- Job: the upper floor inside a delivery robot. It carries scanners, computer and the body skin's upper screws.
- Datum: the drive axle's middle; x toward the tail, y to the right, mm.
- Posts below, M8: (-82, 105), (170, ±106), (275, 0), (-116, ±192), (-185, 0), (140, ±185). Deck loads pass through five of them.
- Scanners, 0.7 kg, hung below: (241, -124) and (-165, 122), turned 45°; 62 mm heads pass upward; M3 on a 60 mm square.
- Computer, 1 kg, below: M4 at (214 ±35, 10 ±60).
- Skin, inside x -270 to 366 and y ±293 with round ends; M5 from above: (310, ±112), (16, ±262), (-30, ±262), (-228, ±112).
- Cover, M5 from above: (-30, ±180), (50, ±180).
- Battery at x 62 to 152, y ±165, its strap reaching y ±192, must lift out upward, and the electronics ahead of it must be within reach.
- Cable passage, 26 mm: (-85, -189).
- 100 a year.

The deck's load goes through the plate into the posts, so it bears little more than 2.4 kg of equipment and the skin. Flat 3 mm aluminium is enough, and one laser cut makes outline, opening and holes in a single setting.

The opening runs from x -166 to 155 and y ±168, which clears the battery by 3 mm. Notches 36 mm wide reach y ±194 for the strap's feet. One front corner stays closed, because a scanner and a post stand there. The scanner heads pass 64 mm holes.

The twelve M5 screws come from above with no reach beneath, so their holes are 6.4 mm for clinch nuts. The posts get 8.5 mm holes, which leave play for nine positions at once. The scanners' holes are countersunk. Black powder coating finishes the plate. The laser leaves the opening's edges sharp, and hands pass them to reach the battery and electronics, so they are broken by 0.4 mm on both faces before coating.

CAD program (FreeCAD, mm):

```python
"""Top plate. x and y start at the drive axle's middle; z = 0 is the plate's underside, 104 mm above the axle."""

import math
import FreeCAD as App
import Part
from FreeCAD import Vector

HALF_W = 300
SEAM_X = -14
TAIL_X, TAIL_R = 373, 235
BOW_X, BOW_R, CORNER_R = -277, 420, 60
SKIRT_Z1 = 193
SKIRT_WALL = 3
TAIL_C, BOW_C = TAIL_X - TAIL_R, BOW_X + BOW_R
FLANK_R = ((TAIL_C - SEAM_X) ** 2 / (HALF_W - TAIL_R) + HALF_W + TAIL_R) / 2
FLANK_END = math.degrees(math.atan2(FLANK_R - HALF_W, TAIL_C - SEAM_X))
CORNER_X = BOW_C - math.sqrt((BOW_R - CORNER_R) ** 2 - (HALF_W - CORNER_R) ** 2)
BOW_START = math.degrees(math.atan2(HALF_W - CORNER_R, CORNER_X - BOW_C))
TOP_SCREWS = [(x, s * y) for x, y in ((310, 112), (16, 262), (-30, 262), (-228, 112)) for s in (1, -1)]
SEAT_DEPTH = 3
SEAT_Z = SKIRT_Z1 - SEAT_DEPTH
TOP_T, TOP_INSET = 3, 18
TOP_Z1 = SEAT_Z - SKIRT_WALL
TOP_Z0 = TOP_Z1 - TOP_T
TRAY_POST = (-82, 105)  # it passes through the electronics tray
DECK_POSTS = [TRAY_POST, (170, 106), (170, -106), (275, 0), (-116, -192)]
PLATE_POSTS = [(-185, 0), (-116, 192), (140, 185), (140, -185)]  # these end at the top plate, under the lidars' beam
POSTS = DECK_POSTS + PLATE_POSTS
COVER_SCREWS = [(x, s * 180) for x in (-30, 50) for s in (1, -1)]
ACCESS_X, ACCESS_Y, ACCESS_CORNER, ACCESS_NOTCH = (-166, 155), 168, (-64, 68), (36, 194)  # opening over battery and electronics
EDGE_BREAK = 0.4  # on both faces round the opening, where hands pass
GROMMET_HOLE = 26
GROMMET_X = -85
TOP_GROMMET_Y = -189
BATTERY_X = 107
LIDARS = ((241, -124), (-165, 122))
LIDAR_D = 62
LIDAR_PITCH = 60
LIDAR_HEADINGS = (-45, 135)
COMPUTER_X = 214
COMPUTER_Y = 10
COMPUTER_PITCH = (70, 120)


def polar(centre, radius, angle):
    return centre[0] + radius * math.cos(math.radians(angle)), centre[1] + radius * math.sin(math.radians(angle))


def skirt_arc(bearing):
    """Centre and radius of the outline's right half at that bearing."""
    arcs = ((FLANK_END, (TAIL_C, 0), TAIL_R), (90, (SEAM_X, HALF_W - FLANK_R), FLANK_R), (BOW_START, (CORNER_X, HALF_W - CORNER_R), CORNER_R), (180, (BOW_C, 0), BOW_R))
    return next((centre, radius) for end, centre, radius in arcs if abs(bearing) <= end)


def on_skirt(bearing, inset=0):
    """The point of the skirt's outline whose normal has that bearing."""
    centre, radius = skirt_arc(bearing)
    x, y = polar(centre, radius - inset, abs(bearing))
    return Vector(x, y if bearing >= 0 else -y, 0)


def plan(inset=0):
    """The body's outline from above."""
    def at(bearing):
        return on_skirt(bearing, inset)

    left = Vector(CORNER_X, HALF_W - inset, 0)
    right = Vector(CORNER_X, inset - HALF_W, 0)
    curves = [
        Part.Arc(at(-FLANK_END), at(0), at(FLANK_END)),
        Part.Arc(at(FLANK_END), at(70), at(90)),
        Part.LineSegment(at(90), left),
        Part.Arc(left, at(110), at(BOW_START)),
        Part.Arc(at(BOW_START), at(180), at(-BOW_START)),
        Part.Arc(at(-BOW_START), at(-110), right),
        Part.LineSegment(right, at(-90)),
        Part.Arc(at(-90), at(-70), at(-FLANK_END)),
    ]
    return Part.Face(Part.Wire([curve.toShape() for curve in curves]))


def grid(centre, pitch):
    """Two or four places round a centre."""
    return sorted({(centre[0] + sx * pitch[0] / 2, centre[1] + sy * pitch[1] / 2) for sx in (1, -1) for sy in (1, -1)})


def on_plan(place, points):
    """Where these points of a piece lie in the plan."""
    return [tuple(place.multVec(Vector(x, y, 0)))[:2] for x, y in points]


LIDAR_PLACES = [App.Placement(Vector(x, y, TOP_Z0), App.Rotation(Vector(0, 0, 1), heading)) for (x, y), heading in zip(LIDARS, LIDAR_HEADINGS)]
LIDAR_BOLTS = [p for place in LIDAR_PLACES for p in on_plan(place, grid((0, 0), (LIDAR_PITCH, LIDAR_PITCH)))]
COMPUTER_BOLTS = grid((COMPUTER_X, COMPUTER_Y), COMPUTER_PITCH)


def access(grow=0):
    """The opening in the top plate; it spares the bow's lidar and the post beside it, and has notches for the strap's feet."""
    (x0, x1), (cx, cy), (width, reach), y = ACCESS_X, ACCESS_CORNER, ACCESS_NOTCH, ACCESS_Y + grow
    a, b = BATTERY_X - width / 2 - grow, BATTERY_X + width / 2 + grow
    side = [(a, y), (a, reach + grow), (b, reach + grow), (b, y), (x1 + grow, y)]
    corners = [(x0 - grow, -y), (x0 - grow, cy + grow), (cx - grow, cy + grow), (cx - grow, y), *side, *((u, -v) for u, v in side[::-1])]
    outline = Part.makePolygon([Vector(u, v, 0) for u, v in corners + corners[:1]])
    block = Part.Face(outline).extrude(Vector(0, 0, TOP_T))
    return block.makeFillet(4, [e for e in block.Edges if e.BoundBox.ZLength > TOP_T / 2])


SUNK = {3: 6.72, 5: 11.2, 6: 13.44}  # heads of ISO 10642
CLINCH = {5: (6.4, 8.7, 2)}  # shank, body, height

plate = plan(TOP_INSET).extrude(Vector(0, 0, TOP_T)).cut(access())
openings = [min(face.Wires, key=lambda wire: wire.Length) for face in plate.Faces if len(face.Wires) == 2]  # the inner outline of each face
plate = plate.makeChamfer(EDGE_BREAK, [edge for opening in openings for edge in opening.Edges])

holes = []
for d, places in ((LIDAR_D + 2, LIDARS), (GROMMET_HOLE, [(GROMMET_X, TOP_GROMMET_Y)]), (8.5, POSTS), (CLINCH[5][0], TOP_SCREWS + COVER_SCREWS), (4.5, COMPUTER_BOLTS), (3.4, LIDAR_BOLTS)):
    for x, y in places:
        holes.append(Part.makeCylinder(d / 2, TOP_T, Vector(x, y, 0)))
sink = (SUNK[3] - 3.4) / 2  # depth of a 90 degree countersink
for x, y in LIDAR_BOLTS:
    holes.append(Part.makeCone(3.4 / 2, SUNK[3] / 2, sink, Vector(x, y, TOP_T - sink)))

result = plate.cut(holes)
Part.show(result)
```
